A finger-operated latch keeps small pruning shears shut in a pocket. With the shears' pivot as origin and z = 0 their middle plane, it turns on a 3 mm rivet at (99.3, -8.2), parallel to z, in a 3 mm tongue on one handle. The tongue has a 0.2 mm pad in front, needs 0.7 mm behind for an 8 mm wave washer that pushes with 60 N, and its nose reaches 6.6 mm from the rivet, measured along a line at 40° to +x. The other handle's tail has a lip near (100, 9), open from the +x side, which the shears' spring pulls toward +y with 6 N. When squeezed, that tail moves up to 2.3 mm toward -y, and a shelf on it, between z = 0 and -3, comes with it. This must not push the latch out. It lives in rain and soil. Quantity: 100,000 yearly.

With 6 N on the tooth, plastic is strong enough, and it doesn't rust. I mould it in PA6-GF30.

It is a curved arm 8.5 mm thick that goes round the outside of the tail and hooks back over the lip. The lip pulls almost in line with the rivet, and the tooth is slightly undercut, so the spring draws it in. A rebate in the back of the head, cut up to z = 1.2, lets the shelf pass beneath when the handles are squeezed.

The fork is 3.9 mm wide at the rivet, which holds tongue, pad and wave washer and leaves cheeks of about 2.6 and 2.1 mm. The washer's friction keeps the latch where it is put. The fork's floor lies 6.8 mm from the rivet, so it meets the tongue's nose just inside the latched position. A rib 5 mm thick along the outside gives the finger a hold. The fork needs a slide in the mould, and its walls have 0.5° of draft.

The model, in CadQuery:

```python
"""Latch."""

import math
import cadquery as cq

DRAFT, RIM_DRAFT = 3, 1.5
FULLNESS = 1.1  # of the rounded edges: 0.71 is an ellipse, more is squarer
SECTIONS = 12  # lofted steps from the parting to the crest
TONGUE_T = 3
PAD_H = 0.2
LATCH = [(94.6, -8.2, 0.8), (95.9, -11.5, 0.8), (99.3, -12.9, 0.8), (103.2, -11.9, 0.9), (106.5, -8.5, 1), (107.8, -2.1, 1.1),
         (107.3, 4.6, 1.1), (105.6, 10.5, 1), (103.1, 14.8, 0.7), (102.4, 16.6, 0.5), (101.1, 16, 0.5), (99.9, 13.4, 0.5),
         (98.1, 10.9, 0.5), (97.9, 9.3, 0.5), (99.2, 8.5, 0.5), (101, 9.5, 0.5), (102.3, 9.5, 0.5), (102.2, 7, 0.7),
         (102.6, 2.7, 0.8), (101, -0.9, 0.8), (98.7, -3.6, 0.8), (95.8, -5.2, 0.8)]
FINGER_RIB = [(106.6, 4, 0.4), (107.2, 9, 0.5), (105.7, 13, 0.5), (103.7, 16.2, 0.4), (102.4, 15.9, 0.3), (101.5, 14, 0.3),
              (104.5, 5, 0.3)]
LATCH_T, RIB_T = 8.5, 5
REBATE = cq.Location((101, 12.6, 1.2), (0, 0, 1), 59)  # in the back of the head: the shelf passes under it when the handles are squeezed
FORK_DEPTH, FORK_SLANT = 6.8, 40  # from the rivet to the slot's floor, which meets the tongue's nose
FORK_REACH, FORK_DRAFT = 25, 0.5
WAVE_GAP = 0.7
RIVET_AT = (99.3, -8.2)
RIVET_HOLE = 3.2


def spans(poles):
    """The closed cubic spline with these control points, as Bezier spans."""
    return [[(a + b * 4 + c) / 6, (b * 2 + c) / 3, (b + c * 2) / 3, (b + c * 4 + d) / 6]
            for a, b, c, d in zip(*(poles[k:] + poles[:k] for k in range(4)))]


def section(poles):
    """The closed cubic spline with these control points, as a wire with one edge per span."""
    edges = []
    for k, (a, b, c, d) in enumerate(spans(poles)):
        pace = 1 + k % 2  # uneven parameters keep the loft from dividing the spans anew
        edges.append(cq.Edge.makeSpline([a, d], tangents=[(b - a) * (3 / pace), (d - c) * (3 / pace)],
                                        parameters=[0, pace], scale=False))
    return cq.Wire.assembleEdges(edges)


def rounded_body(outline, half):
    """A body that is widest along its outline, on the parting at z = 0, and rounds over to a flat crest on each side."""
    rim = [cq.Vector(x, y, 0) for x, y, _ in outline]
    inward = [cq.Vector(before.y - after.y, after.x - before.x, 0).normalized()
              for before, after in zip(rim[-1:] + rim, rim[1:] + rim[:1])]
    rise = cq.Vector(0, 0, half)
    shoulder = [p + way * (half * math.tan(math.radians(RIM_DRAFT))) + rise for p, way in zip(rim, inward)]
    crest = [p + way * row[2] + rise for p, way, row in zip(rim, inward, outline)]
    sections = []
    for k in range(SECTIONS + 1):
        t = k / SECTIONS
        a, b, c = (1 - t) ** 2, 2 * t * (1 - t) * FULLNESS, t ** 2
        sections.append(section([(p * a + q * b + r * c) / (a + b + c) for p, q, r in zip(rim, shoulder, crest)]))
    upper = cq.Workplane(obj=cq.Solid.makeLoft(sections))
    faces = upper.faces("not <Z").vals()  # all but the one on the parting
    faces += [face.mirror("XY") for face in faces]
    return cq.Workplane(obj=cq.Solid.makeSolid(cq.Shell.makeShell(faces)))


def fork_slot():
    front, rear, flare = TONGUE_T / 2 + PAD_H, TONGUE_T / 2 + WAVE_GAP, FORK_REACH * math.tan(math.radians(FORK_DRAFT))
    beyond_floor = (
        cq.Workplane("XY")
        .box(50, 100, 50, centered=(False, True, True))
        .translate((FORK_DEPTH, 0, 0))
        .rotate((0, 0, 0), (0, 0, 1), FORK_SLANT)
        .translate((*RIVET_AT, 0))
    )
    return (
        cq.Workplane(cq.Plane(origin=(*RIVET_AT, 0), xDir=(0, 0, 1), normal=(1, 0, 0)))
        .polyline([(flare - rear, -FORK_REACH), (front - flare, -FORK_REACH), (front + flare, FORK_REACH), (-rear - flare, FORK_REACH)])
        .close()
        .extrude(12, both=True)
        .cut(beyond_floor)
    )


def rebate():
    return (
        cq.Workplane(cq.Plane(REBATE * cq.Location((0, 0, 0), (0, 1, 0), 180)))
        .moveTo(0, 2)
        .rect(12, 4)
        .extrude(LATCH_T, taper=-DRAFT)
    )


rivet_hole = cq.Workplane("XY", origin=(*RIVET_AT, 0)).circle(RIVET_HOLE / 2).extrude(LATCH_T, both=True)

latch = (
    rounded_body(LATCH, LATCH_T / 2)
    .union(rounded_body(FINGER_RIB, RIB_T / 2), clean=False)
    .cut(fork_slot(), clean=False)
    .cut(rebate(), clean=False)
    .cut(rivet_hole, clean=False)
)

result = latch
```
